- One of the small fixed bearings on which a drone's control surfaces turn, by about ±20°.
- Datum: the hinge axis.
- Shaft: a straight 1.0 mm steel wire, pushed in from the end of the surface through all the lugs in turn. Play must be barely noticeable.
- Fixed side: glued into a pocket 2.6 wide and 3.4 high, which begins 4.4 to 6.5 mm ahead of the axis, depending on the position, and ends 12 mm ahead of it.
- Moving side: a notch whose rear wall is 2.6 behind the axis. It is 3.2 wide there and widens forward. A brass bush begins 1.6 from the lug's middle.
- Load: 18 N when the servo stalls, fore and aft, slanting by up to 10°.
- Dry, dusty air and sun.
- 1,000 a year; one shape for every position.

An eye on a flat stem does the job: 2.4 mm thick, with a 4.4 mm eye and a 3.2 mm neck. It leaves 0.1 mm for glue round the stem and 0.4 mm of air to the notch and the bush.

PETG is tough in such small sections. Printed flat, its beads run round the eye, so the load doesn't pull layers apart. The neck's 7.7 mm² sees 2.3 MPa at 18 N, with about 5 MPa of bending from the slant, and the shortest glued stem, 5.5 mm, about 0.3 MPa in shear.

A printed hole this small is neither round nor true, so it is drilled to 1.05 mm, which leaves 0.05 of play. Both mouths have a 0.35 mm chamfer, because the wire arrives blind from far along the surface. That leaves 1.7 mm of bearing length, or about 11 MPa on the wire. The lug is symmetrical and fits left and right.

The part in CadQuery (millimetres):

```python
"""Hinge lug."""

import cadquery as cq

WIRE_HOLE = 1.05


class LUG:
    t = 2.4
    eye = 4.4
    neck = 3.2
    length = 12
    lead_in = 0.35


neck = (
    cq.Workplane("XY")
    .box(LUG.t, LUG.length, LUG.neck, centered=(True, False, True))
    .edges("|X and >Y")
    .chamfer(0.5)
)
eye = cq.Workplane("YZ").circle(LUG.eye / 2).extrude(LUG.t / 2, both=True)

result = (
    neck.union(eye)
    .faces(">X")
    .workplane(origin=(0, 0, 0))
    .hole(WIRE_HOLE)
    .edges("%CIRCLE")
    .edges(cq.selectors.RadiusNthSelector(0))
    .chamfer(LUG.lead_in)
)
```
